- Lid over a service opening in the flat deck of a robot's lift column. Through it the lift's belts are checked once a year and tensioned.
- Datum: lift tube's axis, z 0 on the deck's top, y to the rear.
- Opening: x ±44, y -215 to -80.
- M4 threads in the column under the deck, reached through holes in it, at x ±50, y -202.5 and -92.5.
- Keep clear: the tube's air gap, a hole of 131 mm round the axis; screw heads on the deck from x ±75 outward; the robot's arm, which turns 11.8 mm above the deck.
- A fan holds up to 60 Pa of suction below. The air around is clean-room air, and surfaces are wiped with alcohol.
- Yearly need: 400.

Deck and opening are flat, so a flat plate will do: 1.5 mm 5052-H32, laser-cut and painted, with no bends. Suction loads it with 60 Pa x 0.088 m x 0.135 m = 0.7 N. Any leak under its edge runs inward, so it needs no seal.

The plate measures 112 x 155 mm. It overlaps the opening by 12 mm at the sides, where the screws are, and by 10 mm at front and back. The rear edge at y -70 stays 4.5 mm away from the tube's hole, whose air gap must stay open.

Four 4.5 mm holes take M4 screws that go on through the deck into the column, so they hold the deck down as well. With button heads 2.2 mm high the lid rises 3.7 mm in all, well under the arm.

The part in FreeCAD (millimetres):

```python
"""Belt hatch."""

import FreeCAD as App
import Part
from FreeCAD import Vector

SIDES = (-1, 1)
CLEAR = {2: 2.4, 2.5: 2.9, 3: 3.4, 4: 4.5, 5: 5.5, 6: 6.6, 8: 9, 10: 11}
SHEET = 1.5


def both(points):
    """Points and their mirror images across x = 0."""
    return [(side * x, *rest) for side in SIDES for x, *rest in points]


def grid(us, vs):
    return [(u, v) for u in us for v in vs]


def about(middle, size):
    return (middle - size / 2, middle + size / 2)


HATCH = ((-56, 56), (-225, -70))
HATCH_SCREWS = both(grid([50], about(sum(HATCH[1]) / 2, 110)))

(x0, x1), (y0, y1) = HATCH
part = Part.makeBox(x1 - x0, y1 - y0, SHEET, Vector(x0, y0, 0))
part = part.makeFillet(5, [e for e in part.Edges if e.BoundBox.ZLength > SHEET / 2])

holes = [Part.makeCylinder(CLEAR[4] / 2, SHEET, Vector(x, y, 0)) for x, y in HATCH_SCREWS]
part = part.cut(holes)

result = part
Part.show(result)
```
